The left side of a prosthetic ankle's shank needs a cover over its frame and electronics. Its mirror image covers the right side, and the two meet at the middle plane. From the ankle axis and the middle plane, the frame's outer face is 22 mm out; a potted circuit board on it reaches 27.3 mm out, from 7 to 43 mm behind and 64 to 104 mm up; a pivot head 17 mm wide stands 25.3 mm out, 53 mm behind and 89 mm up, with an M3 thread in its centre and a pad round it at 24.7 mm, of 10 mm radius ahead and 12 mm behind, where its edge is chamfered 2 mm; two M2 holes lie 12 mm ahead, 8 mm up, and 12 mm behind, 9.5 mm up, under a separate ankle cover that starts 23.7 mm out. Front and rear panels reach 2.3 mm under this part's edges with lips 1.05 mm thick, a top cover ends 90 to 108 mm up, and a 12.4 mm rubber plug has to hide the M3 screw; the shank may be 80 mm wide, gets wet, may drop 1 m, and 600 are made yearly.

An impact-resistant shell with many fitted edges is a job for injection-moulded PC-ABS, 2.4 mm thick.

One M3 countersunk screw into the pivot head holds the upper part. Its seat is 27.6 mm out, so it clamps 2.3 mm of plastic on the steel. A 12 mm well above it grips the plug. Inside, a shallow dish clears the pad by 0.5 mm in radius, and by 0.2 mm at the tightest point of its chamfer.

The lower end needs no screws of its own. A 1.7 mm tab fills the space between frame and ankle cover, and the ankle cover's two M2 screws pass through it.

Along the panels the edge thins to a 1.25 mm leaf over their lips, so this part traps both panels. The seams are 0.2 mm. The shell stops 10.5 mm above the axis, and water drains there.

The model, in FreeCAD:

```python
"""Left housing."""

import math
import FreeCAD as App
import Part
from FreeCAD import Vector

PIVOT_D = (53, 89)  # behind and above the ankle axis, in the shank
TRUNNION_HEAD = (17, 0.6)
YOKE_HALF = 22
ARM_IN = 17.5
PAD_HALF = 24.7
TRUNNION_R = 12
PAD_CHAMFER = 2
PAD_PLAY = 0.5
COVER_SCREWS = [(-12, 8), (12, 9.5)]
WALL, LAP, SEAM, SEAM_DRAFT = 2.4, 2.5, 0.2, 0.014
WAIST = [(2, 25.1, -35.5, 38, 3, 2.35, 3.4), (12, 25.1, -32, 43, 3, 2.35, 3.4), (21, 25.2, -27.4, 49.5, 3, 2.4, 3.5), (30, 25.5, -25.6, 52, 4, 2.25, 3.4), (39, 26, -25.5, 55, 5, 2.15, 3.4), (48, 26.7, -25.7, 61, 6, 2.1, 3.4), (56, 27.5, -26, 66, 8, 2.05, 3.4)]
CREASE = (60.5, 30.8, -26.2, 68, 19, 2.1, 3.2)
CREASE_DROP, CREASE_RUN = 7, (-8, 10)  # the crease sinks toward the front seam
CALF = [(72, 32.2, -26.7, 72.5, 22, 2.1, 3.05), (86, 33.4, -27.4, 75.2, 24, 2.15, 2.95), (99, 34, -28.4, 75.5, 24, 2.2, 2.95), (112, 34.3, -29.2, 75.5, 24, 2.2, 2.95)]
FRONT_SEAM = [(-36, 109), (-28, 103.6), (-22.6, 98), (-16.3, 89.5), (-9.8, 78), (-5.3, 65.5), (-3, 52.5), (-4.4, 41), (-8.2, 28.5), (-13, 14.5), (-18.5, 5.5)]
REAR_SEAM = [(84, 79), (66, 70), (54, 64), (40, 57.8), (32.5, 53.3), (26.8, 46.8), (22.5, 36), (20.2, 25), (19.3, 16), (19.3, 8)]
LAP_FROM = 18
CAP_EDGE = [(-40, 108.3), (-26, 107.7), (-16, 106.3), (-5.5, 103.2), (8.5, 96.7), (17, 91.4), (22, 89.9), (27, 91), (34, 94), (44, 98.6), (54, 102.2), (64, 104.2), (76, 104.6), (90, 104.6)]
COVER_SIDE = [(-5, -12.5, 4), (-19.3, 7.5, 0.8), (-13.2, 14.6, 0.8), (0, 10, 26), (19.1, 15.4, 0.8), (16.5, 6.5, 12), (5.5, -12.5, 6)]
COVER_BACK = 23.7
HOUSING_FOOT = 10.5
TAB_FOOT = 4
SIDE_PLUG_D = 12
SIDE_PLUG_FLOOR = 27.6
SIDE_PLUG_TOP = 31.4


def outline(points):
    """A face in XY through (a, b) or (a, b, corner radius)."""
    corners, edges = [], []
    for before, p, after in zip([points[-1], *points], points, [*points[1:], points[0]]):
        here = Vector(*p[:2])
        if len(p) == 2:
            corners.append([here])
            continue
        u, v = ((Vector(*q[:2]) - here).normalize() for q in (before, after))
        half = u.getAngle(v) / 2
        reach = p[2] / math.tan(half)
        middle = here + (u + v).normalize() * (p[2] / math.sin(half) - p[2])
        corners.append([here + u * reach, middle, here + v * reach])
    for corner, following in zip(corners, [*corners[1:], corners[0]]):
        if len(corner) == 3:
            edges.append(Part.Arc(*corner).toShape())
        edges.append(Part.LineSegment(corner[-1], following[0]).toShape())
    return Part.Face(Part.Wire(edges))


def region(curve, *corners):
    """A face bounded by a spline and straight lines through the corners."""
    spline = Part.BSplineCurve()
    spline.interpolate([Vector(*p) for p in curve])
    run = [Vector(*p) for p in (curve[-1], *corners, curve[0])]
    return Part.Face(Part.Wire([spline.toShape(), *Part.makePolygon(run).Edges]))


def beside(curve, by):
    """The points of a curve, moved to its left."""
    ways = [(Vector(*b) - Vector(*a)).normalize() for a, b in zip([curve[0], *curve], [*curve[1:], curve[-1]])]
    return [(p[0] - by * w.y, p[1] + by * w.x) for p, w in zip(curve, ways)]


def across(face, x0=-50, x1=50, lean=(0, 0)):
    """A side outline (y, z), extruded from x0 to x1; it may lean for draft, about the housing's side."""
    way = Vector(1, *lean)
    start = Vector(CREASE[1], 0, 0) + way * (x0 - CREASE[1])
    place = App.Placement(start, App.Rotation(Vector(1, 1, 1), 120))
    return face.transformed(place.toMatrix()).extrude(way * (x1 - x0))


def turned(*profile):
    """A solid of revolution about the pivot's axis, through (diameter, x)."""
    face = outline([(p[1], p[0] / 2, *p[2:]) for p in profile])
    return face.revolve(Vector(0, 0, 0), Vector(1, 0, 0), 360).translated(Vector(0, *PIVOT_D))


def between(table, at):
    """Reads a table of (a, b) at a."""
    k = min(max(sum(p[0] <= at for p in table), 1), len(table) - 1)
    (a0, b0), (a1, b1) = table[k - 1], table[k]
    return b0 + (b1 - b0) * (at - a0) / (a1 - a0)


def section(half, front, rear, widest, full_front, full_rear, steps=8):
    """Points (x, y) of the right half of a level section, from front to rear; both ends lean for draft."""
    points = []
    for end, power in ((front, full_front), (rear, full_rear)):
        fine = []
        for k in range(201):
            t = k * math.pi / 400
            x = half * math.sin(t) ** (2 / power)
            y = widest + (end - widest) * (1 - 0.02 * x / abs(end - widest)) * abs(math.cos(t)) ** (2 / power)
            fine.append((x, y))
        run = [0]
        for a, b in zip(fine, fine[1:]):
            run.append(run[-1] + math.dist(a, b))
        quarter = [tuple(between(list(zip(run, column)), run[-1] * k / steps) for column in zip(*fine)) for k in range(steps + 1)]
        points += quarter[-2::-1] if points else quarter
    return points


def clamped_spline(points, start, end):
    """A cubic spline through points at parameters 0, 1, 2..., with the given derivatives at its ends."""
    last = len(points) - 1
    ratios, slopes = [0], [start]
    for k in range(1, last):
        ratios.append(1 / (4 - ratios[-1]))
        slopes.append(((points[k + 1] - points[k - 1]) * 3 - slopes[-1]) * ratios[-1])
    slopes.append(end)
    for k in range(last - 1, 0, -1):
        slopes[k] = slopes[k] - slopes[k + 1] * ratios[k]
    inner = [points[k] * 2 - points[k + 1] + (slopes[k] * 2 + slopes[k + 1]) * (1 / 3) for k in range(1, last)]
    poles = [points[0], points[0] + start * (1 / 3), *inner, points[-1] - end * (1 / 3), points[-1]]
    curve = Part.BSplineCurve()
    curve.buildFromPolesMultsKnots(poles, [4] + [1] * (last - 1) + [4], [float(k) for k in range(last + 1)], False, 3)
    return curve


def ring(points, height):
    """The section as a wire, at a height that may vary with y."""
    right = [Vector(x, y, height(y)) for x, y in points]
    start = Vector(1, 0.02, 0) * (right[1] - right[0]).Length
    end = Vector(-1, 0.02, 0) * (right[-1] - right[-2]).Length
    edge = clamped_spline(right, start, end).toShape()
    return Part.Wire([edge, edge.mirror(Vector(0, 0, 0), Vector(1, 0, 0))])


def lofted(*bands):
    """A solid from bands of sections; a crease lies where two bands meet."""
    faces = [face for band in bands for face in Part.makeLoft(band, False, len(band) == 2, False, 8).Faces]
    sewn = Part.makeCompound([*faces, Part.Face(bands[0][0]), Part.Face(bands[-1][-1])])
    sewn.sewShape()
    solid = Part.Solid(sewn.Shells[0])
    if solid.Volume < 0:
        solid.reverse()
    if not solid.isValid():
        solid.fix(1e-6, 1e-6, 1e-3)
    return solid


def skin(inset=0.0):
    """The shank's outer body, or one that lies inset under it."""
    rows = [*WAIST, CREASE, *CALF]
    wires = []
    for k, (z, half, front, rear, *rest) in enumerate(rows):
        a, b = rows[max(k - 1, 0)], rows[min(k + 1, len(rows) - 1)]
        w, f, r = (inset * math.hypot(1, (b[i] - a[i]) / (b[0] - a[0])) for i in (1, 2, 3))
        sink = CREASE_DROP * max(0, 1 - abs(z - CREASE[0]) / 36)
        level = z + inset * (0.4 * (k in (len(WAIST) - 1, len(WAIST))) + (k == len(rows) - 1) - (k == 0))

        def height(y):
            t = min(max((y - CREASE_RUN[0]) / (CREASE_RUN[1] - CREASE_RUN[0]), 0), 1)
            return level - sink * (1 - t * t * (3 - 2 * t))

        wires.append(ring(section(half - w, front + f, rear - r, *rest), height))
    step = len(WAIST)
    return lofted(wires[:step], wires[step - 1 : step + 1], wires[step:])


def under_cap(up=0.0, draft=0.0):
    return across(region([(y, z + up) for y, z in CAP_EDGE], (CAP_EDGE[-1][0], -30), (CAP_EDGE[0][0], -30)), lean=(0, draft))


def before_seam(by=0.0):
    """All that lies ahead of the front seam on the right, moved back by so much."""
    curve = beside(FRONT_SEAM, by)
    return across(region(curve, (curve[-1][0] - 5, -5), (-50, -5), (-50, curve[0][1])), 0, 48, (-SEAM_DRAFT / 2, -SEAM_DRAFT))


def behind_seam(by=0.0):
    curve = beside(REAR_SEAM, -by)
    return across(region(curve, (curve[-1][0], -5), (95, -5), (95, curve[0][1])), 0, 48, (SEAM_DRAFT / 2, -SEAM_DRAFT))


def block(x0=-60, x1=60, y0=-80, y1=120, z0=-40, z1=160):
    return Part.makeBox(x1 - x0, y1 - y0, z1 - z0, Vector(x0, y0, z0))


LEAF = 1.25
LEAD_NOTCH = (4, 1.1, 17)  # in the tab: width, depth, up to; it clears a sensor's lead on the right side, and is idle on this mirrored part
TAB = [(-15.2, TAB_FOOT + 2, 1.5), (-8, TAB_FOOT, 1.5), (-8, 12.2, 1), (8, 12.2, 1), (8, TAB_FOOT, 1.5), (14.8, TAB_FOOT + 1, 1.5), (17.5, 14.4), (-11, 14.4)]


def side_well():
    """Seat of the side plug and of the screw under it."""
    top, floor = SIDE_PLUG_TOP + 6, SIDE_PLUG_FLOOR
    return turned((0, 20), (3.4, 20), (3.4, floor - 1.7), (6.8, floor), (SIDE_PLUG_D, floor), (SIDE_PLUG_D + 0.2, top), (0, top))


def pad_room():
    """A shallow dish in the housing's wall, round the trunnion's head and the yoke's pad."""
    d, edge, floor = 2 * (TRUNNION_R + PAD_PLAY), PAD_HALF - PAD_CHAMFER, PAD_HALF + TRUNNION_HEAD[1]
    return turned((0, ARM_IN), (d + edge - ARM_IN, ARM_IN), (d, edge), (d - 2 * (floor - edge), floor, 2), (0, floor))


def tab_holes():
    return [Part.makeCylinder(1.2, 20, Vector(15, *screw), Vector(1, 0, 0)) for screw in COVER_SCREWS]


def make_right_housing():
    leaf = skin(LEAF)
    half = skin().cut(skin(WALL))
    half = half.common(under_cap(-SEAM, SEAM_DRAFT))
    half = half.common(block(x0=SEAM / 2, z0=HOUSING_FOOT))
    half = half.cut(before_seam(SEAM)).cut(behind_seam(SEAM))
    for lap in (before_seam(LAP + SEAM), behind_seam(LAP + SEAM)):
        half = half.cut(leaf.common(lap.common(block(z0=LAP_FROM - SEAM))))
    half = half.fuse(across(outline(TAB), YOKE_HALF, COVER_BACK)).removeSplitter()
    half = half.cut(across(outline(COVER_SIDE).makeOffset2D(SEAM), COVER_BACK, 40))
    half = half.cut(block(x0=COVER_BACK, y0=17.5, y1=25, z1=COVER_SIDE[4][1] - 0.6))
    half = half.cut(block(x0=10, x1=YOKE_HALF, y0=-20, y1=25, z1=LAP_FROM + 1))
    half = half.cut(block(x0=10, x1=COVER_BACK, y0=-8, y1=8, z1=TAB[2][1] - 0.9))
    half = half.cut(block(x0=10, x1=YOKE_HALF + LEAD_NOTCH[1], y0=-LEAD_NOTCH[0] / 2, y1=LEAD_NOTCH[0] / 2, z1=LEAD_NOTCH[2]))
    foot = PAD_HALF + TRUNNION_HEAD[1]
    boss = turned((0, foot), (SIDE_PLUG_D + 3.4, foot), (SIDE_PLUG_D + 3.9, 38), (0, 38))
    half = half.fuse(leaf.common(boss)).removeSplitter()
    for tool in (side_well(), pad_room(), *tab_holes()):
        half = half.cut(tool)
    return half.removeSplitter()


part = make_right_housing()

result = part.mirror(Vector(0, 0, 0), Vector(1, 0, 0))
Part.show(result)
```
